The disc that a folding crank turns in the lid of a hand-cranked spin dryer; 50,000 a year. Sizes in mm from the top of its bush's flange, on its own axis.

- Bush: bore 22.2 at the top, narrowing 0.6° a side, 42 long; flange 34 across. A 30 mm washer and a 4.8 × 50 screw hold the part from below.
- It drives a pinion four times as fast: 21 teeth, module 1.5, 20°, axis 47.25 away, teeth from 1 to 13 below the flange.
- Well round it: 219 across at the top, from 18 above to 15 below.
- Crank post: 14 wide, on a 5 × 40 pin, tight in the post, that lies tangentially at radius 100, 11.5 up. Folded, the post reaches from 18.5 inside the pin to 5.5 outside it, and its prongs hang 23.5 below the pin. It swings 90°. Raised, its prongs point inward and must be stopped 4 above the pin; studs on their flanks, 21 from the pin, 45° cones 4.8 across at the root and 0.9 high, need seats.
- The folded grip crosses the middle, 18.25 up.
- 60 N on the grip, at radius 117.5.

The pinion and its offset fix a ring of 84 internal teeth. Roundness matters most, so I mould the disc in ABS, which shrinks little, from a gate in the middle. The folded grip passes only 0.25 mm above the top, so the gate's scar sits in a dimple 0.6 mm deep.

At 60 N the teeth carry 7.05 N·m / 63 mm = 112 N. The ring keeps at least 2.1 mm of wall behind their roots. Twelve spokes stop 2 mm above the pinion. A 30 mm skirt stiffens the edge and runs 1 mm clear of the well.

The hollow axle tapers with its bush and ends 0.8 mm below it, for end play. Inside, a boss takes the long screw. A ring round the axle stands on the flange.

Two 3 mm cheeks on each side of the socket hold the hinge pin across its full length and seat the studs. The underside of the 2.5 mm top, 4 mm above the pin, stops the prongs.

The part in FreeCAD (millimetres):

```python
"""Crank disc. z = 0 is its top, 18 mm above the top of the bush's flange; the hinge lies toward +X."""

import FreeCAD as App
import Part
from FreeCAD import Vector
from math import acos, cos, degrees, pi, radians, sin, tan

WALL, THIN, RIB = 2.5, 2, 1.5
DRAFT = 0.6  # degrees on ribs, bosses and bores
PLAY = 0.3
END_PLAY = 0.8
BOSS_D = 9.6
PILOT_D = 3.8
PIN_D = 5
PIN_L = 40
DISC_R = 108.5
SKIRT_H, SPOKES, SPOKE_H, HUB_H = 30, 12, 17, 18  # under the disc
GATE_ROOM, DIMPLE_D = 0.6, 6  # room for a gate's scar; the disc's lies in a dimple under the folded grip
AXLE_D, AXLE_BORE, AXLE_BOSS_H = 22, 16, 25
CRANK_BUSH = (AXLE_D, 42, 34)
MODULE = 1.5
RING_TEETH = 84
PRESSURE = 20
BACKLASH = 0.3
RING_H = 28
HINGE_X, HINGE_Z, KNUCKLE_R, CHEEK_T = 100, -6.5, 5.5, 3
POST_W = 14
POST_FACE = -18.5
DETENT_R = 21
DETENT_D = 4.5
AXLE_Z = -HUB_H - CRANK_BUSH[1] - END_PLAY


def lean(height, angle=DRAFT):
    return abs(height) * tan(radians(angle))


def polar(r, angle):
    return r * cos(radians(angle)), r * sin(radians(angle))


def cone(d, z0, z1, draft=DRAFT):
    """A boss or a bore, d across at z0, which narrows by its draft toward z1."""
    return Part.makeCone(d / 2, d / 2 - lean(z1 - z0, draft), abs(z1 - z0),
                         Vector(0, 0, z0), Vector(0, 0, 1 if z1 > z0 else -1))


def pad(x0, x1, width, z0, z1, draft=DRAFT):
    """A rib or a pocket along X, which narrows by its draft from z0 toward z1."""
    inset = lean(z1 - z0, draft)
    wedge = Part.makeWedge(x0, 0, -width / 2, -width / 2 + inset, x0 + inset,
                           x1, abs(z1 - z0), width / 2, width / 2 - inset, x1 - inset)
    # The wedge narrows along Y; turn that way up or down
    wedge.rotate(Vector(0, 0, 0), Vector(1, 0, 0), 90 if z1 > z0 else -90)
    wedge.translate(Vector(0, 0, z0))
    return wedge


def gear(z, teeth, addendum, dedendum, grow):
    """An involute outline with a tooth on +X and round roots, grown all round for backlash and draft."""
    pitch = MODULE * teeth / 2
    base, tip, root = pitch * cos(radians(PRESSURE)), pitch + addendum * MODULE + grow, pitch - dedendum * MODULE + grow
    foot = max(base, root + 0.1)

    def involute(r):
        return tan(acos(base / r)) - acos(base / r)

    def flank(r, k, side):
        half = (pi * MODULE / 4 + grow) / pitch + involute(pitch) - involute(max(r, base))
        x, y = polar(r, 360 * k / teeth + side * degrees(half))
        return Vector(x, y, z)

    edges = []
    for k in range(teeth):
        edges += [
            Part.Arc(flank(foot, k, -1), flank(pitch, k, -1), flank(tip, k, -1)).toShape(),
            Part.LineSegment(flank(tip, k, -1), flank(tip, k, 1)).toShape(),
            Part.Arc(flank(tip, k, 1), flank(pitch, k, 1), flank(foot, k, 1)).toShape(),
            Part.Arc(flank(foot, k, 1), flank(root, k + 0.5, 0), flank(foot, (k + 1) % teeth, -1)).toShape(),
        ]
    return Part.Wire(edges)


def cross_hole(x, d, y0, y1):
    return Part.makeCylinder(d / 2, y1 - y0, Vector(x, y0, HINGE_Z), Vector(0, 1, 0))


def post_socket():
    return pad(HINGE_X + POST_FACE - 0.5, HINGE_X + KNUCKLE_R + 0.4, POST_W + 2 * PLAY, -SPOKE_H, 0)


def hinge_holes():
    """The pin's hole, through all four cheeks, and the seats of the post's two studs; both run out through the skirt on +Y"""
    return [cross_hole(HINGE_X, PIN_D + PLAY, -PIN_L / 2 - PLAY, DISC_R),
            cross_hole(HINGE_X - DETENT_R, DETENT_D, -POST_W, DISC_R)]


ring_r, ring_z, flange = MODULE * (RING_TEETH / 2 + 1.25) + WALL, -WALL - RING_H, CRANK_BUSH[2]

# The skirt stiffens the rim, and runs clear of the well's floor
profile = [(0, 0), (DISC_R - 0.5, 0), (DISC_R - lean(0.5), -0.5), (DISC_R - lean(SKIRT_H), -SKIRT_H),
           (DISC_R - THIN, -SKIRT_H), (DISC_R - WALL, -WALL), (0, -WALL), (0, 0)]
disc = Part.Face(Part.makePolygon([Vector(x, 0, z) for x, z in profile]))
disc = disc.revolve(Vector(0, 0, 0), Vector(0, 0, 1), 360)

# Spokes pass over the pinion to a long hollow axle; the ring round it stands on the bush's flange
inner_spoke = pad(AXLE_D / 2 - 1, ring_r - 1, THIN, -WALL, -SPOKE_H)
outer_spoke = pad(ring_r - THIN, DISC_R - 1, THIN, -WALL, -SPOKE_H)
for k in range(SPOKES):
    angle = 360 * (k + 0.5) / SPOKES
    disc = disc.fuse(inner_spoke.rotated(Vector(0, 0, 0), Vector(0, 0, 1), angle))
    if 0 < k < SPOKES - 1:  # the hinge lies between the first and the last
        disc = disc.fuse(outer_spoke.rotated(Vector(0, 0, 0), Vector(0, 0, 1), angle))
disc = disc.fuse(cone(flange - 1, -WALL, -HUB_H).cut(cone(flange - 1 - 2 * RIB, -HUB_H, -WALL)))
disc = disc.fuse(cone(AXLE_D + 2 * lean(HUB_H - WALL), -WALL, AXLE_Z).cut(cone(AXLE_BORE + 1, AXLE_Z, -WALL)))
disc = disc.fuse(
    cone(BOSS_D, -WALL, -AXLE_BOSS_H)
    .cut(cone(PILOT_D + 0.2, -AXLE_BOSS_H, -WALL))
    .cut(cone(BOSS_D - 2.5, -AXLE_BOSS_H, THIN - AXLE_BOSS_H, 45))
)

# Two cheeks on each side of the post carry the hinge pin from the ring gear to the skirt
for y in (POST_W / 2 + PLAY + CHEEK_T / 2 - lean(SPOKE_H), PIN_L / 2 - CHEEK_T / 2):
    cheek = pad((ring_r ** 2 - y ** 2) ** 0.5 - RIB, (DISC_R ** 2 - y ** 2) ** 0.5 - RIB, CHEEK_T, -WALL, -SPOKE_H)
    disc = disc.fuse(cheek.translated(Vector(0, y, 0))).fuse(cheek.translated(Vector(0, -y, 0)))
for tool in (post_socket(), *hinge_holes(), cone(DIMPLE_D, 0, -GATE_ROOM, 60)):
    disc = disc.cut(tool)

spaces = Part.makeLoft(
    [gear(z, RING_TEETH, 1.25, 1, BACKLASH / 4 - lean(z - ring_z)) for z in (ring_z, -WALL)], True, True)
disc = disc.fuse(cone(2 * ring_r, -WALL, ring_z).cut(spaces))

result = disc.removeSplitter()
Part.show(result)
```
